We need the floor and side heat shields of a toaster's hot chamber. Measure from the centre of the footprint at worktop level, x to the rear, y across, z up. Two steel end walls, 0.61 mm thick, have their inner faces at x = -61 and x = 82. Each has slots 8.4 mm tall at z = 42 and 180, from y = 55.1 to 56.2 on both sides, to join by. Live heater cards stand at y = ±49. Bread slots of 133 x 29 mm lie overhead, centred on x = 10.5, y = ±24.5, and their crumbs must drop to a tray below. Wire guards reach down to z = 25.7. The plastic deck at z = 20 must not be touched, nor its two screw bosses, 5 mm across, which rise to z = 23.2 at x = 20, y = ±52. The roof is at z = 188. Expect the shields to pass 220 °C for minutes at a time; 100,000 a year.

One U of 0.46 mm galvanised steel makes the floor and both shields, so there are no seams to join in the hot zone. The floor's underside is at z = 24, 4 mm of air above the deck but only 0.8 mm above its two screw bosses, and its top stays 1.2 mm under the guards.

The shields stand at y = 56, about 6 mm behind the cards, and end 3 mm below the roof. Under each bread slot the floor has an opening of 125 x 29 mm for the crumbs.

Eight tabs, each 8 mm wide, pass through the end walls and are folded inwards over them. That needs no screws or welds near the heaters, and it lets the cards and guards go in before the second wall is closed. The part runs in a progressive die with its tabs left straight. The zinc should stand 220 °C in short spells; its discolouring is to be checked in a heat test. The same test must show that the two plastic bosses close under the floor don't soften.

CAD program (CadQuery, mm):

```python
"""Chamber. Floor and both heat shields in one U, tabbed into the end walls; it hangs clear of the base."""

from math import pi
import cadquery as cq

HEIGHT = 189
SLOT_L = 133
SLOT_W = 29
SLOT_X = 10.5
SLOT_Y = 24.5
T = 0.46
END_T = 0.61
BEND = 2 * T  # outside radius of a bend in thin sheet
TAB_W = 8
CHAMBER_L = 143
SHIELD_Y = 56
FLOOR = 24
ROOF = HEIGHT - 2 * T
REAR = SLOT_X + CHAMBER_L / 2
WALL_TAB_Z = (42, 180)
BOTH = (-1, 1)
SLOTS = [(SLOT_X, s * SLOT_Y) for s in BOTH]


def trough(width, z0, z1, r):
    """A block along the chamber with its two long bottom edges rounded."""
    return (
        cq.Workplane("XY", origin=(SLOT_X, 0, z0))
        .box(CHAMBER_L, width, z1 - z0, centered=(True, True, False))
        .edges("|X and <Z")
        .fillet(r)
    )


def tab(leg, lead, folded):
    """A joining tab: straight from the die, or folded over after fitting."""
    profile = cq.Workplane("XY").moveTo(REAR, SHIELD_Y)
    if folded:
        profile = (
            profile.line(lead, 0)
            .tangentArcPoint((BEND, -BEND))
            .line(0, -leg)
            .line(-T, 0)
            .line(0, leg)
            .tangentArcPoint((-T, T))
            .lineTo(REAR, SHIELD_Y - T)
            .close()
        )
    else:
        length = lead + 0.75 * pi * T + leg
        profile = profile.line(length, 0).line(0, -T).line(-length, 0).close()
    return profile.extrude(TAB_W / 2, both=True)


folded = True

chamber = trough(2 * SHIELD_Y, FLOOR, ROOF - 3, BEND).cut(
    trough(2 * (SHIELD_Y - T), FLOOR + T, ROOF - 3, BEND - T)
)

tabs = (
    tab(3, END_T - T, folded)
    .mirror("YZ", (SLOT_X, 0, 0), union=True)
    .mirror("XZ", union=True)
)
for z in WALL_TAB_Z:
    chamber = chamber.union(tabs.translate((0, 0, z)))

# crumbs fall through
slots = (
    cq.Workplane("XY", origin=(0, 0, FLOOR))
    .pushPoints(SLOTS)
    .rect(SLOT_L - 8, SLOT_W)
    .extrude(T)
    .edges("|Z")
    .fillet(3)
)

result = chamber.cut(slots)
```
